In the shoulder joint of a robot arm, a flat harness 42 mm wide is gripped so that the joint's movement cannot pull on the plugs behind it. The harness lies in a plastic bed between two 8 mm posts, 25 mm to each side of its middle, each with an M3 threaded insert. A rubber strip 8 mm wide and 2 mm thick lies on the leads, and this piece has to press it down evenly with about 100 N for years. The piece comes to rest on the posts once it has squeezed the strip and the leads by 0.5 mm. It lies inside a round opening 65.4 mm across, whose centre is 7 mm from the line of the posts. Other leads pass close above, so nothing sharp or high may stand up. One arm needs one, which makes 100 a year.

This is a small beam on two screws, 50 mm apart. A steady 100 N spread over the harness's 42 mm bends the middle with 100 × (50 / 4 − 42 / 8) = 725 N mm. At 9 mm wide and 2 mm thick the section modulus is 6 mm³, so the stress is about 121 MPa.

Nylon would not stand that, and would creep and lose its grip. Stainless steel 304 does, and sags only about 0.16 mm in the middle and 0.04 mm at the harness's edges. Of the 0.5 mm squeeze that leaves 0.34 mm and 0.46 mm, so the middle leads are held about a quarter less firmly than the outer ones. It needs no coating that could rub off on the leads.

A quarter less is not the even grip that is needed, so the bar must be 3 mm thick, not 2 mm as drawn. Sag falls with the cube of the thickness, to about 0.05 mm in the middle and 0.01 mm at the edges. That leaves 0.45 mm and 0.49 mm of squeeze, less than a tenth apart. The top then stands 1 mm higher, still 3.8 mm below the rim of the round opening.

The bar is cut by laser from sheet. At 59 by 9 mm with round ends it reaches 0.5 mm past the posts, and clears the round opening by about 2.2 mm.

Two countersunk holes at ±25 mm sink the M3 heads flush, so the top stays smooth beneath the passing leads. Tumbling takes the burrs off the edges.

The part in CadQuery (millimetres):

```python
"""J2 lead jaw."""

import cadquery as cq

CLEAR = {2.5: 2.9, 3: 3.4, 4: 4.5, 5: 5.5, 6: 6.6, 8: 9, 10: 11, 12: 13.5}
JAW_W = 8
JAW_T = 2

width = 42
size = 3
jaw_screws = [(0, side * (width + JAW_W) / 2) for side in (1, -1)]

jaw = (
    cq.Workplane("XY")
    .slot2D(width + 2 * JAW_W + 1, JAW_W + 1, 90)
    .extrude(JAW_T)
    .faces(">Z")
    .workplane()
    .pushPoints(jaw_screws)
    .cskHole(CLEAR[size], 2.24 * size + 0.2, 90)
)

result = jaw
```
